This plate carries a driverless vehicle's electrics, about 7 kg, and spreads the drives' heat. It goes in with its units on through a door opening 430 by 454 mm, centred 15 mm right of the datum, onto M6 standoffs at (±185, −107) and (±185, 201), 10 mm off the rear sheet. M4 feet, as centre and spacing: traction drive (90, −161), 138 × 84; steering drive (−85, −169), 108 × 64; converter (105, 66), 148 × 74; fuse block (−84, −108), 172 × 18; computer (−80, 173), 168 × 64. Further M4: seven power parts every 54 mm from x 160 leftward, at heights −80 and −2; cover posts at x 133 and −137, same heights; a rail at (29, 173) and (163, 173); a resistor at (−5, −204) and (−5, −138). A circuit board at (−95, 66) needs M3 at (±80, ±45) and (±27, ±24) from its centre. Fifty yearly.

The door opening sets the size. At 396 by 442 mm the plate passes with 2 mm on the left, 32 mm on the right and 6 mm above and below, so its units can be mounted on the bench and put in with it.

It is 5 mm 6061 aluminium, which conducts the drives' heat across the whole plate. It stays bare, since a coat under the drives' feet would hinder that.

Five millimetres gives the M4 threads 1.25 diameters. All parts are fixed from the front, without nuts in the narrow gap behind. Outline and holes are laser cut, then drilled and tapped. Four 6.6 mm holes take the standoff screws, and the corners have R6.

CAD program (CadQuery, mm):

```python
"""Backplate, seen from the front: x runs to the right, y up from the ground.

The brief's datum is the plate's middle, here (0, 589); the plate's rear face lies on z = 0."""

import cadquery as cq

STANDOFFS = [(x, z) for x in (-185, 185) for z in (482, 790)]
BACKPLATE, BACKPLATE_Z, BACKPLATE_T = (396, 442), 589, 5
FUSE_WAYS = (60, 30, 0, -30, -60)
UNITS = {  # middle on the backplate, size, plugs (across, up, diameter)
    "Traction drive": ((90, 428), (150, 100, 50), [(-10, 28, 18), (-50, 28, 18), (-52, -22, 22), (-20, -22, 12), (5, -22, 12), (30, -22, 12), (55, -22, 12)]),
    "Steering drive": ((-85, 420), (120, 80, 36), [(35, 20, 12), (-35, 20, 12), (-38, -18, 16), (0, -18, 12), (40, -18, 12), (0, 20, 12)]),
    "Converter": ((105, 655), (160, 90, 38), [(20, -25, 10), (-20, -25, 10), (-50, 10, 12), (50, 20, 10)]),
    "Fuse block": ((-84, 481), (184, 34, 28), [(x + dx, 0, 9) for x in FUSE_WAYS for dx in (9.5, -9.5)]),
    "Computer": ((-80, 762), (180, 80, 50), [(x, y, 12) for y in (-16, 16) for x in (-54, -18, 18, 54)]),
}
DIN_RAIL = (96, 762)
DIN_SCREWS = (-67, 67)
POWER_Z = 548
POWER_PITCH = 54
POWER_EAR = 39
POWER_XS = [160 - i * POWER_PITCH for i in range(7)]  # isolator, fuse, two main contactors, pump and charge contactors, minus block
SHROUD_POSTS = [(POWER_XS[i] - POWER_PITCH / 2, POWER_Z + z) for i in (0, 5) for z in (-POWER_EAR, POWER_EAR)]
RESISTOR = (-5, 418)
RESISTOR_FEET = (-33, 33)
BOARD_AT = (-95, 655)
BOARD_HOLES = [(side * x, end * y) for x, y in ((80, 45), (27, 24)) for side in (-1, 1) for end in (-1, 1)]
CLEAR = {3: 3.4, 4: 4.5, 5: 5.5, 6: 6.6, 8: 9, 10: 11, 12: 13.5}


def around(centre, spots):
    return [(centre[0] + x, centre[1] + y) for x, y in spots]


def unit_feet(name):
    w, h, _ = UNITS[name][1]
    return [(x * (w / 2 - 6), y * (h / 2 - 8)) for x in (-1, 1) for y in (-1, 1)]


UNIT_SCREWS = [spot for name in UNITS for spot in around(UNITS[name][0], unit_feet(name))] + around(RESISTOR, [(0, y) for y in RESISTOR_FEET])
POWER_SCREWS = [(x, POWER_Z + z) for x in POWER_XS for z in (-POWER_EAR, POWER_EAR)]
RAIL_SCREWS = [(DIN_RAIL[0] + x, DIN_RAIL[1]) for x in DIN_SCREWS]

plate = (
    cq.Workplane("XY", origin=(0, BACKPLATE_Z, 0))
    .rect(*BACKPLATE)
    .extrude(BACKPLATE_T)
    .edges("|Z")
    .fillet(6)
    .faces(">Z")
    .workplane(origin=(0, 0, 0))
    .pushPoints(STANDOFFS)
    .hole(CLEAR[6])
    .pushPoints(UNIT_SCREWS + POWER_SCREWS + RAIL_SCREWS + SHROUD_POSTS)
    .hole(4)
    .pushPoints(around(BOARD_AT, BOARD_HOLES))
    .hole(3)
)

result = plate
```
